- Fingers turn this wheel to open and shut a needle valve on a vacuum oven's front panel. Small, steady movements matter, as the valve also vents chambers that hold powder.
- Datum: the wheel's rear face, z forward along the valve's axis.
- The valve's stem is 6 mm in diameter, with a flat, and ends at z = 8.
- A brass bush, 14 mm across and 7 mm long, joins wheel and stem. It is centred on z = 4 and holds an M4 x 8 set screw, tightened from the side with a key. The screw's outer end lies 9.6 mm from the axis.
- A round aluminium cap, 28 mm across and 1 mm thick, covers the front.
- The valve's packing nut ends 1.5 mm behind the wheel when shut.
- The wheel makes eight turns and moves 6 mm forward.
- A gauge comes within 22.8 mm of the axis, and the door's edge within 26.5 mm.
- Indoors; 1000 a year.

The wheel needs a good grip close to a gauge, and a set screw that can be reached from the side. I compression mould it in bakelite, which is stiff and keeps its black colour without paint. It is too brittle for a small thread, so the brass bush takes the screw.

- The rim is 35 mm across, which leaves 5 mm to the gauge. Eighteen scallops, about 1.2 mm deep, let fingertips turn it a little at a time.
- The rim starts 7.5 mm forward. Behind it a hub 19 mm across stays open to the side, and a 4.5 mm hole at z = 4 admits screw and key. The screw ends just inside the hub.
- The front is cored 3.9 mm deep under the cap, so the middle does not cure as one thick lump. A recess of 28.3 mm, 0.6 mm deep, centres the cap.
- The mould parts at the rim's rear face. Hub, rim, scallops and bores all taper away from their openings. Only the screw's hole is drilled afterwards.

CAD program (build123d, mm):

```python
"""Handwheel."""

from build123d import *

SPINDLE_D = 6
HUB_R = 9.5
KEY_HOLE = 4.5
BUSH_D = 14
BUSH_L = 7
TRIM_SEAT = 0.6
WHEEL_Z, WHEEL_SCREW_Z, STEM_END = 18.5, 4, 26.5
WHEEL_D, WHEEL_HUB, WHEEL_FLOOR, WHEEL_H, WHEEL_CAP, SCALLOPS = 35, 7.5, 11, 15.5, 28, 18
SUB = Mode.SUBTRACT


def rear(x, z, y):
    return Pos(x, y, z) * Rot(-90, 0, 0)


def rod(d, z0, z1, mode=Mode.ADD):
    with Locations((0, 0, (z0 + z1) / 2)):
        Cylinder(d / 2, abs(z1 - z0), mode=mode)


def turned(*points, mode=Mode.ADD):
    """Revolves an outline of (radius, z)."""
    with BuildSketch(Plane.XZ) as section:
        Polygon(*points, align=None)
    revolve(section.sketch.faces(), Axis.Z, mode=mode)


def spindle_bore(end, screw_z, start=0):
    """Drafted room for the bush and the spindle's end."""
    for r, floor in ((BUSH_D / 2 + 0.1, screw_z + BUSH_L / 2), (SPINDLE_D / 2 + 0.15, end + 0.5)):
        turned((0, start), (r + 0.01 * (floor - start), start), (r, floor), (0, floor), mode=SUB)


def handwheel_moulding():
    r = WHEEL_D / 2
    with BuildPart() as wheel:
        turned((0, 0), (HUB_R, 0), (HUB_R + 0.5, WHEEL_HUB), (r, WHEEL_HUB), (r - 0.3, WHEEL_H), (0, WHEEL_H))
        fillet(wheel.edges().sort_by(Axis.Z)[-1], 2)
        with Locations((0, 0, (WHEEL_HUB + WHEEL_H) / 2)), PolarLocations(r + 0.3, SCALLOPS, 10):
            Cone(1.5, 1.8, WHEEL_H - WHEEL_HUB, mode=SUB)
        turned((0, WHEEL_FLOOR), (12, WHEEL_FLOOR), (12.3, WHEEL_H), (0, WHEEL_H), mode=SUB)  # cored under the cap
        rod(WHEEL_CAP + 0.3, WHEEL_H - TRIM_SEAT, WHEEL_H, SUB)
        spindle_bore(STEM_END - WHEEL_Z, WHEEL_SCREW_Z)
    return wheel.part


with BuildPart() as wheel:
    add(handwheel_moulding())
    with Locations(rear(0, WHEEL_SCREW_Z, 0)):  # for the set screw
        rod(KEY_HOLE, 0, WHEEL_D, SUB)

result = wheel.part
```
